The housing of a 10 inch touchscreen stands on a robot's mast by a hollow plastic neck, and this part, lying inside, clamps the neck's 3 mm floor to the mast. The floor offers a flat of about 85 x 85 mm. From its centre, four M4 screws come through from the mast at ±28 mm across and ±30 mm up and down, standing 5.5 mm out of the floor, and a 26 mm cable hole lies 6 mm below the centre. People lean on the screen: allow 100 N at its upper edge, 93 mm above the centre. Once the screen is in, nobody can reach this part with a spanner. The maker needs 800 a year.

Four loose nuts could not be held inside the neck, and would press on small spots of plastic. One steel plate with four M4 threads replaces them and spreads the clamping over about 34 cm².

It is 5 mm thick, so the screws, which stand out 5.5 mm, fill the whole thread. The load is small: 100 N x 93 mm over the 60 mm between the screw rows is 155 N, shared by two screws. The plate is there for the threads and the spread, so laser-cut S355 with tapped holes and zinc plating is enough.

At 72 x 72 mm with 8 mm corners it stays clear of the neck's walls. The screw holes leave 4 to 6 mm of steel to the edges.

A window of 40 x 44 mm with rounded corners leaves the 26 mm cable hole open, with at least 3 mm to spare, so plugs and cables pass without touching a cut edge.

The part in OpenSCAD (millimetres):

```openscad
// Screen plate. Clamps the floor of the screen's neck to the mast.

$fn = 96;

eps = 0.01;

SCREEN_PLATE_T = 5;
SCREEN_SCREWS = [for (i = [1, -1], j = [-1, 1]) [i * 28, j * 30]];


module pad(w, h, start, end, r) {
    translate([0, 0, start])
        linear_extrude(end - start)
            offset(r)
                square([w - 2 * r, h - 2 * r], center = true);
}

module rod(d, start, end, spots = [[0, 0]]) {
    for (spot = spots)
        translate([spot[0], spot[1], start])
            cylinder(d = d, h = end - start);
}


difference() {
    pad(72, 72, 0, SCREEN_PLATE_T, r = 8);
    pad(40, 44, -eps, SCREEN_PLATE_T + eps, r = 10);
    rod(4, -eps, SCREEN_PLATE_T + eps, SCREEN_SCREWS);
}
```
